A gearbox is kept from turning by an arm, whose far end is held to a 15 mm steel plate by one M16 bolt. The arm's bush has a steel sleeve, 28 mm outside, 16.2 bore and 40 long, and the sleeve's end stands 38 mm from the plate. Design what fills that gap round the bolt. In the plate the bolt passes a slot 17.5 wide and 27.5 long, along which its place is set at assembly by up to 5 mm either way. The bolt is tightened to about 80 kN. At worst the arm pushes across the slot with 5.9 kN, at the middle of the sleeve. Dry, indoors, 150 a year.

The bolt alone would be a thin cantilever. Clamped through a stout spacer, the joint acts as one solid post as long as it doesn't gape.

The push acts 20 + 38 = 58 mm from the plate, so the moment there is 5.9 × 58 = 342 N m. A 50 mm round with a 17.5 hole starts to gape at 80 kN × (50² + 17.5²)/(8 × 50) = 560 N m. That leaves a margin. The slot settles the diameter: with the bolt right at one end of its travel, 6 mm of spacer still bears beyond the slot's far end, where a 40 mm round would leave 1.

The length is the gap, 38 mm. The part is sawn a little long from S235 round bar and drilled through at 17.5, an ordinary clearance hole for M16. Both ends are then faced in the lathe, flat and parallel, and the burrs taken off: the 560 N m counts on the whole end bearing, and a saw cut would touch only in places. It needs no other feature.

The model, in build123d:

```python
"""Arm spacer."""

from build123d import *

REDUCER_Y = -180
BULKHEAD_Y = -242
ARM_T = 8
ARM_SLEEVE = (28, 40)
ARM_SPACER_D, ARM_SPACER_L = 50, REDUCER_Y - BULKHEAD_Y - (ARM_T + ARM_SLEEVE[1]) / 2
CLEAR = {3: 3.4, 4: 4.5, 5: 5.5, 6: 6.6, 8: 9, 10: 11, 12: 13.5, 16: 17.5}
UP = (Align.CENTER, Align.CENTER, Align.MIN)

with BuildPart() as spacer:
    Cylinder(ARM_SPACER_D / 2, ARM_SPACER_L, align=UP)
    Hole(CLEAR[16] / 2)

result = spacer.part
```
